A soft gripper finger is held between two of these, which swing about a pin. Positions are x, y from the pin's centre, with y up and the fingertip downward.

- (0, 0): a 3 mm dowel pin 24 long, gripped by both pieces. Their inner faces are 20 apart.
- (−16, −1.5): an M3 screw through a 5 mm sleeve, which a link pushes or pulls with 62 N.
- (6, 1): an M3 tie screw that keeps the pair on the pin.
- Finger root: centred on (−3, −13.5), 11 high and 29 deep at its lower edge, widening upward by 10° on each flank. M3 screws pass through it in four places at 6 mm pitch along x, two at a time, so that it can be shifted.
- A fixed plate lies at y = 25 when the finger is upright.
- Finger forces reach 15 N. Users handle the piece, so no sharp corners.
- 4,000 a year.

With the pin 24 mm long and 20 mm between the faces, each plate is 2 mm thick. At the pin, half of 62 N on 3 × 2 mm² is about 5 MPa, which aluminium 6061-T6 carries easily.

The laser cuts the outline and the row of four 3.3 mm holes, where a loose fit does no harm. The pivots matter more. All three upper holes are drilled in one jig, so that the plates of a pair match. The pin's hole is then reamed to 2.98 mm for a press fit, and the two screw holes are 3.1 mm.

The lower edge is flush with the root, and both flanks continue the finger's 10° slopes. At the link's screw the outline becomes a round lobe of about 4.5 mm radius, which leaves 3 mm of metal round the hole. The top stops at y = 5, far below the fixed plate. Corners are rounded by 0.8 mm, and the plate is anodised. The laser leaves the outline's edges square on both faces, and sharp to the hand. They are therefore broken by about 0.2 mm, by tumbling the cut blanks before the pivots are drilled.

CAD program (CadQuery, mm):

```python
"""Side plate. The origin is pivot C, the pin's centre. Both flanks run on from the finger's."""

from math import cos, radians, sin, tan
import cadquery as cq

B_AT = (-16, -1.5)  # in the side plate, from C
EDGE = 0.2
AXLE_D = 3
PIN_HOLE_D = AXLE_D - 0.02
AXLE_HOLE_D = AXLE_D + 0.1
ROOT_H = 11
ROOT_HALF = 14.5
FLANK_ANGLE = 10
HOLE_PITCH, HOLE_COUNT = 6, 4  # shifted by one or two holes either way, the finger has five settings
PLATE_T, PLATE_CORNER_R, ROW_HOLE_D = 2, 0.8, 3.3
ROW_AT, TIE_AT = (-3, -13.5), (6, 1)  # the tie screw holds the plates on pin C; it is bare between them, so its locking nut is only snug
PLATE_TOP, PLATE_SHOULDER, PLATE_TOP_FROM, PLATE_TOP_TO = 5, -4.5, 6.5, -1
BROW_R, BROW_ANGLE, LOBE_ANGLE = 4, 38, 67.564  # here the hollow beside the brow meets the lobe without a kink, so that the broken edge runs on
SLOPE = tan(radians(FLANK_ANGLE))
ROW_XS = [(k - (HOLE_COUNT - 1) / 2) * HOLE_PITCH for k in range(HOLE_COUNT)]
ROW_HOLES = [(ROW_AT[0] + x, ROW_AT[1]) for x in ROW_XS]


def half_depth(y):
    """From the finger's middle line to its flank, at a height y from the root's centre."""
    return ROOT_HALF + (y + ROOT_H / 2) * SLOPE


def on_circle(centre, radius, angle):
    """The point of a circle at an angle from +x."""
    return (centre[0] + radius * cos(radians(angle)), centre[1] + radius * sin(radians(angle)))


foot, lean = ROW_AT[1] - ROOT_H / 2, radians(FLANK_ANGLE)
lobe_r = (B_AT[0] - ROW_AT[0] + half_depth(B_AT[1] - ROW_AT[1])) * cos(lean)
lobe_from, lobe_mid, lobe_to = (
    on_circle(B_AT, lobe_r, a)
    for a in (LOBE_ANGLE, (LOBE_ANGLE + 180 + FLANK_ANGLE) / 2, 180 + FLANK_ANGLE)
)
brow_to = on_circle((PLATE_TOP_TO, PLATE_TOP - BROW_R), BROW_R, 90 + BROW_ANGLE)
corners = [
    (ROW_AT[0] - ROOT_HALF, foot),
    (ROW_AT[0] + ROOT_HALF, foot),
    (ROW_AT[0] + half_depth(PLATE_SHOULDER - ROW_AT[1]), PLATE_SHOULDER),
    (PLATE_TOP_FROM, PLATE_TOP),
]

plate = (
    cq.Workplane("XY")
    .polyline([lobe_to, *corners, (PLATE_TOP_TO, PLATE_TOP)])
    .tangentArcPoint(brow_to, relative=False)
    .tangentArcPoint(lobe_from, relative=False)
    .threePointArc(lobe_mid, lobe_to)
    .close()
    .extrude(PLATE_T)
)
# the four corners, at the foot and right of the pin
plate = (
    plate.edges("|Z")
    .filter(lambda e: e.Center().x > 0 or e.Center().y < ROW_AT[1])
    .fillet(PLATE_CORNER_R)
)
plate = plate.faces("<Z or >Z").edges().chamfer(EDGE)  # the outline on both faces, broken by tumbling

plate = plate.faces(">Z").workplane(origin=(0, 0, 0)).hole(PIN_HOLE_D)
plate = (
    plate.edges("%CIRCLE")
    .filter(lambda e: abs(2 * e.radius() - PIN_HOLE_D) < 1e-3)
    .chamfer(EDGE)
)
plate = (
    plate.faces(">Z")
    .workplane(origin=(0, 0, 0))
    .pushPoints([B_AT, TIE_AT])
    .hole(AXLE_HOLE_D)
    .pushPoints(ROW_HOLES)
    .hole(ROW_HOLE_D)
)

result = plate
```
